On a harvester head the saw's hydraulic motor and its hoses stand up to 98 mm above the saw plate, and this piece closes the removable hood over them against branches and snow. With the motor's axis as origin, y outward and z toward the head's back, the hood's own side wall runs through (-180, 379), (-106, 239), (-106, -87), (74, -74) and (146, 9), its height following this piece, and the saw box's fixed wall closes the other side from (-192, 490) through (-111, 462) to (123, 113). The hoses come in between (-192, 490) and (-180, 379). Sixty are needed a year.

The hood has to clear the motor, bear knocks and still be lifted off by hand. It is 4.8 mm S355 sheet, laser-cut and bent once on the brake.

Its flat part lies 110 mm above the saw plate, which leaves 12 mm over the motor. From a crease between the wall corners near (-109, 457) and (74, -74), the outer part falls toward the saw plate by 1 in 2, about 27°. The motor stays almost wholly under the flat part. The fold also stiffens the sheet, which would otherwise be one large flat panel. The inside bend radius is 9 mm.

Along the hood's side wall the flat part's edge reaches about 5 mm further out than the wall's inner face, so it covers the wall's edge and gives the weld a seat. On the outer part this overlap shrinks from 5 mm at the far end to nothing at the crease, and the weld there lies on the wall's bare edge. There are three 12 mm holes in the flat part.

The part in FreeCAD (millimetres):

```python
"""Hood top. x runs toward the saw plate, whose face lies at x = 540; the motor's axis lies at y = 442, z = -479."""

import math
import FreeCAD as App
import Part
from FreeCAD import Vector

T5 = 4.76
BEND_RADIUS = 9
HOOD_TOP, HOOD_CREASE, HOOD_FALL = 430, [(333, -22), (516, -553)], 0.5


def outline(corners):
    """A face at HOOD_TOP through corners (y, z), or (y, z, radius) where they are rounded."""
    points = [Vector(HOOD_TOP, c[0], c[1]) for c in corners]
    runs = []
    for k, corner in enumerate(corners):
        p = points[k]
        a = (points[k - 1] - p).normalize()
        b = (points[(k + 1) % len(points)] - p).normalize()
        half = a.getAngle(b) / 2
        radius = corner[2] if len(corner) > 2 else 0
        reach = radius / math.tan(half)
        middle = p + (a + b).normalize() * (radius / math.sin(half) - radius)
        runs.append((p + a * reach, middle, p + b * reach, radius))
    edges = []
    for k, (start, middle, end, radius) in enumerate(runs):
        edges.append(Part.LineSegment(runs[k - 1][2], start).toShape())
        if radius:
            edges.append(Part.Arc(start, middle, end).toShape())
    return Part.Face(Part.Wire(edges))


def facet(*corners):
    """A flat face through points in space."""
    return Part.Face(Part.makePolygon([*corners, corners[0]]))


def beyond(line, point):
    """How far a point lies to the left of a line."""
    (ay, az), (by, bz) = line
    return ((by - ay) * (point[1] - az) - (bz - az) * (point[0] - ay)) / math.dist(*line)


def crossing(p, q, distance):
    """The point on the line from p to q that lies this far beyond the crease."""
    start, end = beyond(HOOD_CREASE, p), beyond(HOOD_CREASE, q)
    t = (distance - start) / (end - start)
    return (p[0] + (q[0] - p[0]) * t, p[1] + (q[1] - p[1]) * t)


def on_slope(p):
    return Vector(HOOD_TOP + HOOD_FALL * beyond(HOOD_CREASE, p), p[0], p[1])


# Both panels stop short of the sharp crease, where the bend begins
angle = math.atan(HOOD_FALL)
setback = BEND_RADIUS * math.tan(angle / 2)

flat = outline([
    crossing((330, -14), (250, 12), -setback),
    crossing((516, -558), (331, -571), -setback),
    (331, -571, 14), (331, -241, 20), (256, -100), (250, 12, 10),
]).extrude(Vector(-T5, 0, 0))
for y, z in ((303, -149), (395, -310), (420, -372)):
    flat = flat.cut(Part.makeCylinder(6, T5, Vector(HOOD_TOP - T5, y, z), Vector(1, 0, 0)))

# The metal lies toward -x
(ay, az), (by, bz) = HOOD_CREASE
across = Vector(0, az - bz, by - ay).normalize()
flat_normal = Vector(-1, 0, 0)
slope_normal = flat_normal * math.cos(angle) + across * math.sin(angle)

inset = setback * math.cos(angle)
start = on_slope(crossing(HOOD_CREASE[0], (568, -364), inset))
end = on_slope(crossing(HOOD_CREASE[1], (592, -473), inset))
slope = facet(start, end, on_slope((592, -473)), on_slope((568, -364))).extrude(slope_normal * T5)

# The bend runs from the slope's edge back to the flat
section = facet(start, end, end + slope_normal * T5, start + slope_normal * T5)
bend = section.revolve(start - slope_normal * BEND_RADIUS, slope_normal.cross(flat_normal).normalize(), math.degrees(angle))

top = flat.multiFuse([bend, slope], 1e-4).removeSplitter()

result = top
Part.show(result)
```
